A model aeroplane's tail boom, a carbon tube 16 mm outside and 15 inside, is held by a collar at the rear of the foam fuselage and, 89 mm further forward, by this part at its front end. The part must stop the tube endwise and set its rotation by a notch in the tube's underside, 2.1 mm wide and 6.5 long, while nine 1 mm wires pass on forward out of the bore. A tail-first landing presses the tube down with 49 N here, and the fin's side load twists it with 0.5 N m. The part is closed in between two foam halves with room for 30 × 30 mm across the boom and 12 mm along it; it is glued to both, and the tube is glued into it. We need 1,500 a year.

The part has to turn a thin tube's end load into a pressure that foam can bear, and also locate the tube. I make it a 22 mm square block, 10 mm long, so 49 N spreads over 220 mm², or 0.22 MPa. The square outline also sets it upright in the foam, and the glue stops it from turning: on the 560 mm² of its four flats, 11 mm from the axis, the whole 0.5 N m makes 0.08 MPa in shear.

The bore is 16.3 mm and 8 mm deep, with a 0.6 mm lead-in. It ends at a 2 mm lip with a 13 mm hole: the tube's wall lands on the lip, and the wires pass through. A key 2 mm wide and 6 long runs back from the lip into the notch. It stands 1.45 mm off the bore, so it fills the tube's 0.5 mm wall but stays clear of the hole. If the key took the whole twist at 7.75 mm radius, it would see about 65 N, or 5.4 MPa in shear.

It is printed in PLA, standing on the lip with the bore upright, so it needs no support.

CAD program (CadQuery, mm):

```python
"""Boom support. z runs forward, x down."""

import cadquery as cq

PLAY = 0.2  # from the key's top to the edge of the lip's hole
PRINTED_PLAY = 0.3  # on the diameter of a printed socket
MOUTH = 0.6  # lead-in chamfer of a bore
BOOM_D = 16
BOOM_KEY_W, BOOM_KEY_L, BOOM_LIP_D, BOOM_LIP_T = 2, 6, 13, 2  # a key in the boom's notch clocks it, and a lip stops it
SUPPORT_W, SUPPORT_T = 22, 10
LEAD_IN = 0.4


def boom_key(plane):
    """It stands on the bore's wall, and runs from the lip along its own x, which is aft in the part."""
    return (
        cq.Workplane(plane)
        .workplane(offset=-0.5)
        .center(BOOM_KEY_L / 2, 0)
        .rect(BOOM_KEY_L, BOOM_KEY_W)
        .extrude(0.5 + (BOOM_D + PRINTED_PLAY - BOOM_LIP_D) / 2 - PLAY)
        .edges("|X and <Z")
        .chamfer(LEAD_IN)
    )


bore, depth = BOOM_D + PRINTED_PLAY, SUPPORT_T - BOOM_LIP_T
support = (
    cq.Workplane("XY")
    .rect(SUPPORT_W, SUPPORT_W)
    .extrude(SUPPORT_T)
    .edges("|Z")
    .fillet(4)
    .faces(">Z")
    .workplane()
    .hole(BOOM_LIP_D)
    .cut(cq.Workplane("XY").circle(bore / 2).extrude(depth))
    .faces("<Z")
    .edges("%CIRCLE")
    .edges(cq.selectors.RadiusNthSelector(-1))
    .chamfer(MOUTH)
    .union(boom_key(cq.Plane((bore / 2, 0, depth), (0, 0, -1), (-1, 0, 0))))
)

result = support
```
